- Closes the belt bay on one side of a robot's forearm against coolant and chips.
- Datum: the wrist axis and the forearm's milled side face; distances run back toward the elbow.
- Pulleys 32 mm across at 0 and 289.5 mm; they and their shafts stand 14 mm above the face. The reducer on the wrist axis, 88 mm across, stands 1 mm above it, and M4 screw heads stand 4 mm above it at 237.5, 269.5 and 309.5 mm (±39).
- The bay is open back to 468 mm. The forearm's face has a 49.7 mm radius round the wrist axis, and is 111.5 mm wide between 170 and 400 mm.
- Twelve M4 threads, in pairs: 65 (±34), 185 (±48), 254, 314 and 374 (±50), 448 (±44).
- It comes off for belt changes and may be knocked by work.
- 400 a year.

The cover is a long, shallow tray with a curved edge. Pressing or die casting it would need tools that 400 a year can't repay, and welded sheet would warp along the sealing edge. A sand casting in A356 with 4 mm walls takes knocks, and its rim is milled in one flat cut. The rim goes on with liquid gasket, fresh after each belt change, as bare metal wouldn't keep coolant out; over the last 115 mm, round the wrist, no screw presses it down.

It stands 21 mm over the face. Less the roof's 4 mm, 17 remain inside, which is 3 mm over the pulleys. The last pulley ends at 306 mm, so the roof can fall in a ramp toward the elbow. The rim keeps about 0.2 mm inside the edge of the forearm's face and reaches back to 475 mm, past the end of the bay.

Solid bosses inside the wall take the twelve screws, whose heads sit 8 mm above the face, sunk below the roof; only the two at 448 mm come about level with the ramp. Along the waist they lie so near the edge that their seats are notches, open at the side. Between a notch and the bay the boss leaves only 1.8 mm of wall, so the core may lie no more than 1 mm out of place. An 11 mm hole near the wrist takes a rubber plug. Two M4 threads go through the roof at 80 mm (±8), for the user's fittings; M4 x 4 set screws, put in with threadlocker, keep them shut against coolant until they are used.

The model, in build123d:

```python
"""Bend belt cover.

x runs along the forearm toward the wrist, whose axis is at x = 640, z = 0; a distance d in the brief is at x = 640 - d.
The forearm's milled side face is at y = 48, and y points out of it.
"""

import math
from functools import cache
from build123d import *

X, Y, Z = Vector(1, 0, 0), Vector(0, 1, 0), Vector(0, 0, 1)
FOREARM_LENGTH = 640
DRAFT, STOCK, HOOD_WALL = 1.5, 3, 4
PITCH = {3: 0.5, 4: 0.7, 5: 0.8, 6: 1, 8: 1.25, 10: 1.5, 12: 1.5, 16: 1.5, 32: 1.5}
CLEAR = {3: 3.4, 4: 4.5, 5: 5.5, 6: 6.6, 8: 9, 10: 11, 16: 18}
SINK = {3: 6.5, 4: 8, 5: 10, 6: 11, 8: 15, 10: 18}
NECK_END = 140
SIDE_Y = 48
COVER_Y = 69
FORK_X = 460
BAY_X = 172
CHEEK_R, COVER_RAMP = {1: 51, -1: 45}, 36
FOREARM_WAIST = [(240, 27, 30), (470, 17, 40)]
COVER_SCREWS, COVER_SEAT = [(192, 44), (266, 50), (326, 50), (386, 50), (455, 48), (575, 34)], 8
COVER_PLUG, COVER_THREADS, SMALL_PLUG = (618, -31), [(560, 8), (560, -8)], 11


def at(x, y, z, way=Z):
    """A place whose own z points along way."""
    return Location(Plane((x, y, z), x_dir=Y if abs(way.X) > 0.9 else X, z_dir=way))


def lift(places, by):
    return [place * Pos(0, 0, by) for place in places]


def over(place):
    return place * Rot(180, 0, 0)


def oblong(width, height, r, x=0, y=0):
    return [(x + u * (width / 2 - r), y + v * (height / 2 - r), r) for u, v in ((1, -1), (1, 1), (-1, 1), (-1, -1))]


def between(x0, x1, y0, y1, r):
    return oblong(x1 - x0, y1 - y0, r, (x0 + x1) / 2, (y0 + y1) / 2)


def grown(corners, by):
    return [(x, y, r + by) for x, y, r in corners]


def lean(length, angle=DRAFT):
    return abs(length) * math.tan(math.radians(angle))


def polar(r, angle):
    return Vector(r * math.cos(angle), r * math.sin(angle))


def arcs_of(corners):
    """Start, middle and end of each corner's arc; straight tangents run between them."""
    normals = [math.atan2(b[1] - a[1], b[0] - a[0]) - math.acos((a[2] - b[2]) / math.dist(a[:2], b[:2])) for a, b in zip(corners, corners[1:] + corners[:1])]
    arcs = []
    for k, (x, y, r) in enumerate(corners):
        sweep = (normals[k] - normals[k - 1]) % math.copysign(math.tau, r)
        arcs.append([Vector(x, y) + polar(r, normals[k - 1] + sweep * t) for t in (0, 0.5, 1)])
    return arcs


def outline(corners):
    if len(corners) == 1:
        return Wire.make_circle(corners[0][2], Plane((*corners[0][:2], 0)))
    arcs = arcs_of(corners)
    return Wire([edge for a, b in zip(arcs, arcs[1:] + arcs[:1]) for edge in (Edge.make_three_point_arc(*a), Edge.make_line(a[2], b[0]))])


def section(axis, station, corners):
    """An outline across an axis: in y, z for "x"; in x, z for "y"; in x, y for "z"."""
    return {"x": Plane.YZ.offset(station), "y": Plane.XZ.offset(-station), "z": Plane.XY.offset(station)}[axis] * outline(corners)


def prism(axis, corners, start, end):
    return Solid.extrude(Face(section(axis, start, corners)), {"x": X, "y": Y, "z": Z}[axis] * (end - start))


def drafted(axis, corners, start, end, edge=0, draft=DRAFT):
    """A body that narrows from start to end, where its edge is rounded."""
    with BuildPart() as body:
        add(Solid.make_loft([section(axis, start, corners), section(axis, end, grown(corners, -lean(end - start, draft)))], ruled=True))
        if edge:
            fillet([e for e in body.edges() if abs(tuple(e @ 0.5)["xyz".index(axis)] - end) < 1e-4], edge)
    return body.part


def flowing(axis, rows):
    """A body through rows (station, outline, blend): straight between the rows and blended across each."""
    def toward(a, b):
        span = math.hypot(b[0] - a[0], max(math.dist(p[:2], q[:2]) for p, q in zip(a[1], b[1])))
        t = min(a[2] / span, 0.45)
        return [a[0] + (b[0] - a[0]) * t, *(u + (v - u) * t for p, q in zip(a[1], b[1]) for u, v in zip(p, q))]

    def wire(numbers):
        return section(axis, numbers[0], [tuple(numbers[k:k + 3]) for k in range(1, len(numbers), 3)])

    lofts = [Solid.make_loft([wire(toward(a, b)), wire(toward(b, a))], ruled=True) for a, b in zip(rows, rows[1:])]
    for a, b, c in zip(rows, rows[1:], rows[2:]):
        before, knee, after = toward(b, a), toward((*b[:2], 0), a), toward(b, c)
        lofts.append(Solid.make_loft([wire(before), wire([(u + 2 * v + w) / 4 for u, v, w in zip(before, knee, after)]), wire(after)]))
    sides = [face for part in lofts for face in part.faces() if len(face.edges()) == 4]
    return Solid(Shell(sides + [Face(section(axis, *row[:2])) for row in (rows[0], rows[-1])])).fix()


def core_print(axis, mouth, rim, way):
    """The foot of a hood's core, beyond the rim as cast."""
    return drafted(axis, mouth, rim, rim - way * 25, draft=5)


def hood(axis, mouth, seam, straight, rows):
    """Outside and core of a cast hood: a drafted skirt from the stock at its seam, then the rows."""
    way = math.copysign(1, straight - seam)
    outside = [(seam - way * STOCK, grown(mouth, lean(STOCK)), 0, 0), (straight, grown(mouth, -lean(straight - seam)), 8, rows[0][3]), *rows]
    inside = [(s - way * share * HOOD_WALL, grown(corners, -HOOD_WALL * (0.4 if share == 1 else 1)), blend) for s, corners, blend, share in outside]
    return [flowing(axis, outside), flowing(axis, inside) + core_print(axis, inside[0][1], inside[0][0], way)]


def rod(d, z0, z1):
    return Solid.make_cylinder(d / 2, z1 - z0, Plane((0, 0, z0)))


def remove(shape, places=(Location(),)):
    add([place * shape for place in places], mode=Mode.SUBTRACT)


def note(part, kind, places, **sizes):
    part.cuts = [*getattr(part, "cuts", []), dict(kind=kind, places=places, **sizes)]


def machined(part):
    part.part.cuts = part.cuts
    return part.part


def face_off(part, place, x0, x1, y0, y1, stock=STOCK, cutter=50):
    """A flat: all that stands over the place within the rectangle is taken off."""
    remove(prism("z", between(x0, x1, y0, y1, cutter / 2), 0, stock + 1), [place])
    note(part, "face", [place], box=(x0, x1, y0, y1), stock=stock, cutter=cutter)


def pocket(part, place, corners, depth, air=0):
    """A milled pocket; air is how far down the casting is open already."""
    remove(prism("z", corners, -depth, 1), [place])
    note(part, "pocket", [place], corners=corners, depth=depth, air=air)


def reamer_drill(d):
    return round(d - (0.2 if d <= 13 else 0.5), 1)


def drill(part, places, d, depth, reamed=False):
    remove(rod(d, -depth, 1) + rod(reamer_drill(d), -depth - 1, 0) if reamed else rod(d, -depth, 1), places)
    note(part, "ream" if reamed else "drill", places, d=d, depth=depth)


def counterbore(part, seats, d, high):
    """A flat seat for a head at each place, open so high above it."""
    remove(rod(d, 0, high + 1), seats)
    note(part, "counterbore", lift(seats, high), d=d, depth=high)


def tap(part, places, d, depth, through=False):
    """A metric thread; in a blind hole the core drill goes three pitches deeper."""
    depth, core = depth + 2 * PITCH[d] * through, round(d - PITCH[d] + 0.01, 1)
    remove(rod(d, -depth, 1) + rod(core, -depth - 3 * PITCH[d], 0), places)
    note(part, "tap", places, d=d, depth=depth, core=core)


def cover_holes(side):
    return [at(x, side * SIDE_Y, s * z, Y * side) for x, z in COVER_SCREWS for s in (1, -1)]


COVER_FACE = at(0, COVER_Y, 0, Y)
BELT_WINDOW, *COVER_FITTINGS = (COVER_FACE * Pos(x, -z) for x, z in (COVER_PLUG, *COVER_THREADS))


def cast(casting):
    body, *cores = casting
    add(body)
    for core in cores:
        remove(core)


def forearm_outline(side, back):
    half = [back, *FOREARM_WAIST]
    return [(x, -z, r) for x, z, r in half] + [(FOREARM_LENGTH, 0, CHEEK_R[side])] + half[::-1]


@cache
def forearm_cover_casting(side):
    mouth = grown(forearm_outline(side, (BAY_X + 5, 37, 14)), -1.5)
    crown = forearm_outline(side, (BAY_X + 30, 33, 20))
    if side > 0:  # on this side the roof falls toward the elbow in a long ramp
        crown = [(x + COVER_RAMP * (x < FORK_X), z, r) for x, z, r in crown]
    rows = [(side * (COVER_Y - 2), grown(crown, -5), 3, 0.8), (side * COVER_Y, grown(crown, -11), 0, 1)]
    outside, room = hood("y", mouth, side * SIDE_Y, side * (SIDE_Y + 7), rows)
    bosses = [drafted("y", [(x, s * z, 7), (x, s * (z + 20), 7)], side * COVER_Y, side * (SIDE_Y - STOCK + 0.5), draft=3) for x, z in COVER_SCREWS for s in (1, -1)]
    return [outside, room - bosses]


@cache
def make_forearm_cover(side):
    holes, deep = cover_holes(side), COVER_Y - SIDE_Y - COVER_SEAT
    with BuildPart() as cover:
        cast(forearm_cover_casting(side))
        face_off(cover, at(0, side * SIDE_Y, 0, -Y * side), NECK_END - 10, FOREARM_LENGTH + 85, -66, 66)
        drill(cover, [over(hole) for hole in holes], CLEAR[4], COVER_SEAT + 1)
        counterbore(cover, lift(holes[:2] + holes[-4:], COVER_SEAT), SINK[4], deep)
        for hole in lift(holes[2:-4], COVER_SEAT + deep):  # along the waist the seats are open to the edge
            pocket(cover, hole * Rot(0, 0, 180 * (side * hole.position.Z > 0)), between(-4.5, 4.5, -4.5, 14, 4.4), deep)
        if side > 0:
            drill(cover, [BELT_WINDOW], SMALL_PLUG, HOOD_WALL + 1)
            tap(cover, COVER_FITTINGS, 4, HOOD_WALL, through=True)
    return machined(cover)


result = make_forearm_cover(1)
```
